In our clean-air cabinet a filter panel is lifted from below against a steel ledge. Ten of these parts hang from the ledge around it, guide it up and fix how far it is pressed.

Measure from the ledge's underside. The filter's frame is 69 mm deep, with a 6 mm foam gasket on top that must end up 4 mm thick. Aluminium rails, 2 mm in the wall, then support the frame from below; an M6 x 12 bolt through each rail's 7.5 mm hole goes into your part. Two of the ten carry no rail.

Each part sits on a welded M6 stud, 16 mm long, with a 7.5 mm flange 1 mm high and full thread from 2 mm. The stud's axis is 9 mm from the filter's edge and at least 12 mm from the nearest wall.

Filter weight, air pressure and gasket pull with an estimated 220 N on each of the eight under a rail. Filters are changed by feel, from below. 3000 a year.

The length does the main work: 69 mm of frame plus 4 mm of gasket makes 73 mm. When the rail meets the pillar's end, the gasket is squeezed by a third, and nobody has to judge it.

For that, the pillar must stand on the ledge and not on the stud's flange. A recess 8 mm wide and 3 mm deep clears the flange and the start of the thread, and still leaves 13 mm of stud engaged.

The body is 12 mm hexagon bar, so a spanner can hold it while it is screwed on. It leaves the filter 3 mm of room at a flat and 2 mm at a corner. That is too little for a spanner once the filter is in, so thread lock on the stud must keep the pillar from turning out with the rail's bolt. The last 8 mm tapers to 9 mm, which leads in a panel that arrives slightly off.

Both ends are tapped M6, 18 mm deep, one for the stud and one for the rail's bolt. The load gives 220 / 20 = 11 MPa in an M6 thread. The bolt's own pull is greater, and the 9 mm end meets the rail only on a ring 0.75 mm wide round the 7.5 mm hole, 19 mm² in all. The usual 10 N·m for an M6 bolt would pull with some 8 kN and crush the aluminium there at over 400 MPa. So the rail's bolts get 3 N·m: about 2.5 kN, or 130 MPa on the ring, and still eleven times the load. Free-cutting steel suits 3000 turned and tapped pieces a year; zinc keeps off rust.

The part in build123d (millimetres):

```python
"""Filter pillar. Ten of them guide the filter to its seat.

Drawn upside down: z = 0 is the ledge's underside, and z runs down from it.
"""

from build123d import *

UP, DOWN = (Align.CENTER, Align.CENTER, Align.MIN), (Align.CENTER, Align.CENTER, Align.MAX)
FILTER = (1220, 430, 69)
FILTER_GAP = 4
PILLAR, PILLAR_L, PILLAR_NOSE, PILLAR_TAP = 12, FILTER[2] + FILTER_GAP, (9, 8), 18  # each hangs under the ledge
PILLAR_RECESS = (8, 3)  # over the flange and the thread's run-out of an ISO 13918 stud
FLIP = Rot(180, 0, 0)

with BuildPart() as pillar:
    with BuildSketch():
        RegularPolygon(PILLAR / 2, 6, major_radius=False)
    extrude(amount=PILLAR_L)
    with BuildSketch(Plane.XZ):
        Polygon((PILLAR_NOSE[0] / 2, PILLAR_L), (PILLAR / 2 + 1, PILLAR_L - PILLAR_NOSE[1]), (PILLAR / 2 + 1, PILLAR_L), align=None)
    revolve(axis=Axis.Z, mode=Mode.SUBTRACT)
    with Locations(Pos(0, 0, PILLAR_L), FLIP):  # tapped M6
        Cylinder(3, PILLAR_TAP, align=DOWN, mode=Mode.SUBTRACT)
        Cylinder(2.5, PILLAR_TAP + 3, align=DOWN, mode=Mode.SUBTRACT)
    Cylinder(PILLAR_RECESS[0] / 2, PILLAR_RECESS[1], align=UP, mode=Mode.SUBTRACT)

result = pillar.part
```
